- Tows the moving end of an energy chain along with a robot carriage, reaching round the outside of a rail.
- Datum: the rail's axis; positions along it from the cradle's middle.
- Above: the carriage plate's underside, 16 over the axis, edge 26 outboard. Two M3 screws come down through it at 13 outboard, ±5 along, and reach 2.9 mm below it.
- Below: the chain's end bracket, its top face 43 under the axis, with two M3 threads 3.5 outboard, ±5 along.
- The rail's round has a 10 mm radius. A bearing housing begins 11 mm to one side. Below the rail, a fixed tray extends out to 2 mm inboard of the axis.
- Four cables, up to 6.5 mm thick, run along the rail through the cradle, out to 21.3 mm outboard, and turn back into the chain's bracket.
- Pull about 15 N along the rail, reversing, at the chain's middle, 15 below the bracket's top face.
- 600 a year.

The cradle links two flat faces 59 mm apart, round a rail, in a slot next to a housing. A C-shaped strip does it: 20 mm wide, laser-cut and folded twice.

The width leaves 1 mm to the housing. The upright stands just inside the plate's edge, 12 mm clear of the rail and 0.7 mm outside the cables. The cut edges must be tumbled smooth before folding, so that they can't nick the cables. The lower leg lies on top of the chain's bracket and ends 1.5 mm short of the tray.

I use 3 mm stainless 304 because the M3 screws from above are too short for nuts. They thread straight into the upper leg, with nearly six turns in strong metal. These threads are tapped in a jig after folding. The lower leg has plain 3.4 mm holes.

The strip's width lies along the pull, its stiff direction: 15 N × 74 mm on 3 × 20² / 6 = 200 mm³ is 5.6 MPa. The same 1110 N mm twists the upper leg: on 0.3 × 20 × 3² = 54 mm³ that is 21 MPa of shear, where 304 yields at about 120.

The part in build123d (millimetres):

```python
"""Cable cradle. Hangs from the carriage outside the right rail, and tows the chain's moving end under it.

The rail's axis lies at x = 100, z = 38; +x is outboard and z is up.
"""

from build123d import *

CLEAR = {3: 3.4, 4: 4.5, 5: 5.5, 8: 9}
RAIL_Z = 38
HOUSING_TOP = 16
CARRIAGE_Z = RAIL_Z + HOUSING_TOP
CRADLE_W = 20
CRADLE_HOLE_X = 113
CRADLE_HOLE_Y = 5
SHEET = 3
LOOP_Z = -20
CRADLE_X, CRADLE_TIP, CRADLE_EAR = 125, 99.5, 107
GRIP_BACK = 15
GRIP_SCREW_X, GRIP_SCREW_Y = 103.5, 5
Z = Vector(0, 0, 1)
DOWN = (Align.CENTER, Align.CENTER, Align.MAX)
ALONG_Y = Plane.XZ  # sketches in x and z; the normal is -y


def facing(normal, points):
    """Places for holes that enter a face with this outward normal."""
    return Locations(*[Plane(origin=p, z_dir=normal).location for p in points])


def drill(d, depth):
    Cylinder(d / 2, depth, align=DOWN, mode=Mode.SUBTRACT)


def folded(path, width, thickness):
    """A strip folded along a centre line of (x, z), across y."""
    with BuildPart() as strip:
        with BuildSketch(ALONG_Y):
            with BuildLine():
                FilletPolyline(*path, radius=1.5 * thickness)
            trace(line_width=thickness)
        extrude(amount=width / 2, both=True)
    return strip.part


CRADLE_FLOOR = LOOP_Z + GRIP_BACK + SHEET
CRADLE_PATH = [(CRADLE_EAR, CARRIAGE_Z - SHEET / 2), (CRADLE_X - SHEET / 2, CARRIAGE_Z - SHEET / 2), (CRADLE_X - SHEET / 2, CRADLE_FLOOR - SHEET / 2), (CRADLE_TIP, CRADLE_FLOOR - SHEET / 2)]

with BuildPart() as cradle:
    add(folded(CRADLE_PATH, CRADLE_W, SHEET))
    with facing(Z, [(CRADLE_HOLE_X, t * CRADLE_HOLE_Y, CARRIAGE_Z) for t in (-1, 1)]):
        drill(3, SHEET)
    with facing(Z, [(GRIP_SCREW_X, t * GRIP_SCREW_Y, CRADLE_FLOOR) for t in (-1, 1)]):
        drill(CLEAR[3], SHEET)

result = cradle.part
```
